Hire crews open a small hatch in the rear of a robot to reach its breaker and fuses, often, and not always gently. The hatch is a 1.5 mm steel plate, 128 x 70 mm, that must lie flush in a 129 x 71 cut-out of a 1.5 mm steel skin. It has six holes for M3 screws: three columns 59 mm apart, two rows 60 mm apart, about its middle.

This part gives the hatch its seat and threads. Snap-in units up to 43 mm high pass through it, and a tray of 1.5 mm sheet, 126 mm wide inside and with the top of its floor 26.5 mm below the middle, is joined to its back. 200 a year.

A flat ring welded behind the skin does it. The hatch then drops into the cut-out and rests on the ring, and since skin and hatch are equally thick it ends flush.

The ring is lasered from 3.04 mm S235. That gives an M3 thread six turns, where the skin itself would give three, and these screws come out often.

Outside it measures 146 x 88 mm, which laps the skin by 8.5 mm all round for the weld. The opening is 120 x 50, so the 43 mm units pass. Above and below, the hatch rests on 10 mm of steel that holds the screws; at the sides it rests on 4 mm. The tray's floor and sides land on solid ring just outside the opening. Threads are tapped before welding and masked for coating. The floor's underside passes only 0.5 mm from the three lower threads, so it is welded in short stitches midway between those screws, and a tap is run through all six holes afterwards.

The model, in FreeCAD:

```python
"""Hatch frame."""

import FreeCAD as App
import Part
from FreeCAD import Vector

T_FRAME = 3.04
HATCH_R = 3
HATCH_SCREWS = (59, 60, 3, 2)
HATCH_FRAME, HATCH_OPEN = (146, 88), (120, 50)


def grid(dx, dy, nx, ny, at=(0, 0)):
    return [(at[0] + (i - (nx - 1) / 2) * dx, at[1] + (j - (ny - 1) / 2) * dy) for i in range(nx) for j in range(ny)]


def rounded_plate(width, height, radius):
    plate = Part.makeBox(width, height, T_FRAME, Vector(-width / 2, -height / 2, -T_FRAME))
    corners = [e for e in plate.Edges if e.BoundBox.ZLength > T_FRAME / 2]
    return plate.makeFillet(radius, corners)


frame = rounded_plate(*HATCH_FRAME, 2 * HATCH_R)
frame = frame.cut(rounded_plate(*HATCH_OPEN, HATCH_R))
holes = [Part.makeCylinder(3 / 2, T_FRAME, Vector(x, y, -T_FRAME)) for x, y in grid(*HATCH_SCREWS)]
frame = frame.cut(holes)

result = frame
Part.show(result)
```
